What closes a drone's battery strap is yours to size. The strap is webbing, 20 mm wide, with a loop face along its whole length and 9 mm radii at the corners of its tip.

The tip passes through a wire buckle with a 22.5 × 12.5 mm opening, folds back and must grip the strap's own loop face. With the largest battery at least 90 mm of tail is left to fold back. The pull to hold is 22.5 N, along the strap, and we want three times that in hand. It is opened by peeling, with gloves on. We sew 800 of these on each year.

The loop face is already there, so the closure is a piece of hook tape sewn on near the tip. Its hooks meet the webbing when the tail folds back.

It is as wide as the strap, 20 mm, and 55 mm long, which stays well inside the 90 mm of tail. Less its rounded corners that is 10.65 cm². Taking 8 N/cm² in shear, it holds about 85 N, nearly four times the 22.5 N pull. Dirt and wet lower that figure, so it is to be tested.

The tape is 1 mm thick and passes the buckle easily with the webbing. It is hot cut, which seals the edges. The end toward the tip has the strap's 9 mm corner radii, so no square corner of tape leads into the buckle. The other end is square.

The tape is sewn on 20 mm back from the strap's tip, which leaves that much webbing free as a pull. Flush with the tip, the hooks would hold it down to its very edge and gloved fingers would have nothing to lift. Tape and pull take 75 of the 90 mm of tail, so the hooks end 15 mm short of the buckle.

The model, in CadQuery:

```python
"""Hook tab. The hooks point down."""

import cadquery as cq

STRAP_W = 20
STRAP_TIP_R = 9
HOOK_L, HOOK_T = 55, 1  # hook tape, sewn all round onto the loop face, 20 mm back from the strap's tip: the free webbing is the pull

result = (
    cq.Workplane("XY")
    .box(HOOK_L, STRAP_W, HOOK_T, centered=(False, True, False))
    .edges("|Z and <X")
    .fillet(STRAP_TIP_R)
)
```
